A telescopic sensor mast on an outdoor robot needs a base. Its outermost tube, 90 mm square with a 3 mm aluminium wall, is welded on top, centred on the mast's axis. Inside the tube stands a lifting screw, 22 mm across, with two M5 threads in its lower end at x ±6, y 0. Below is a flat steel lid with four M8 studs at x ±60, y ±58; a pipe bracket begins at y 83. The lift pushes with up to 700 N, and the raised mast, 8 kg of it moving and up to 1.5 m high, may lean 30°. Rain runs down inside the tubes and must not collect. Build 100 a year.

Leaning 30°, the mast tips its base with 8 × 9.81 × 0.5 × 1.5 m = 59 N·m. Over studs 116 mm apart that is about 250 N each, so strength is easy. The plate is 9.53 mm thick, and the heads of its countersunk M5 screws sink fully into the underside, so it lies flat on the lid.

It is a 144 mm square of 6061, which can be welded to the aluminium tube. The 9 mm stud holes lie clear of the tube on all sides, so a nut and spanner fit beside the weld.

For the water I cut two slots, 12 mm wide, from 26 mm off the axis out to the plate's edge. They pass under the tube's wall, so rain drains from inside the tube to the open side. Laser cutting makes outline, holes and slots together; only the countersinks are a second step.

CAD program (FreeCAD, mm):

```python
"""Mast foot."""

import FreeCAD as App
import Part
from FreeCAD import Vector

T_RIM = 9.53
CLEAR = {3: 3.4, 4: 4.5, 5: 5.5, 6: 6.6, 8: 9, 10: 11, 12: 13.5}
SINK_D = 11.2
SIDES = (1, -1)  # toward +y and -y
MAST_FEET = [(x, y) for x in (-60, 60) for y in (-58, 58)]
LIFT_SCREWS = [(-6, 0), (6, 0)]


def slab(u0, u1, v0, v1, radius, height):
    """A plate on z = 0 with rounded upright edges."""
    box = Part.makeBox(u1 - u0, abs(v1 - v0), height, Vector(u0, min(v0, v1), 0))
    upright = [e for e in box.Edges if abs(e.CenterOfMass.z - height / 2) < 1e-6]
    return box.makeFillet(radius, upright)


def countersunk_hole(x, y, depth):
    """For a screw ISO 10642 M5."""
    sink = (SINK_D - CLEAR[5]) / 2
    head = Part.makeCone(SINK_D / 2, CLEAR[5] / 2, sink, Vector(x, y, 0))
    shank = Part.makeCylinder(CLEAR[5] / 2, depth - sink, Vector(x, y, sink))
    return head.fuse(shank)


piece = slab(-72, 72, -72, 72, 10, T_RIM)
for x, y in MAST_FEET:
    piece = piece.cut(Part.makeCylinder(CLEAR[8] / 2, T_RIM, Vector(x, y, 0)))
for x, y in LIFT_SCREWS:
    piece = piece.cut(countersunk_hole(x, y, T_RIM))
for s in SIDES:  # the water that runs down the tubes leaves here
    piece = piece.cut(slab(-6, 6, s * 26, s * 80, 5, T_RIM))

result = piece.removeSplitter()
Part.show(result)
```
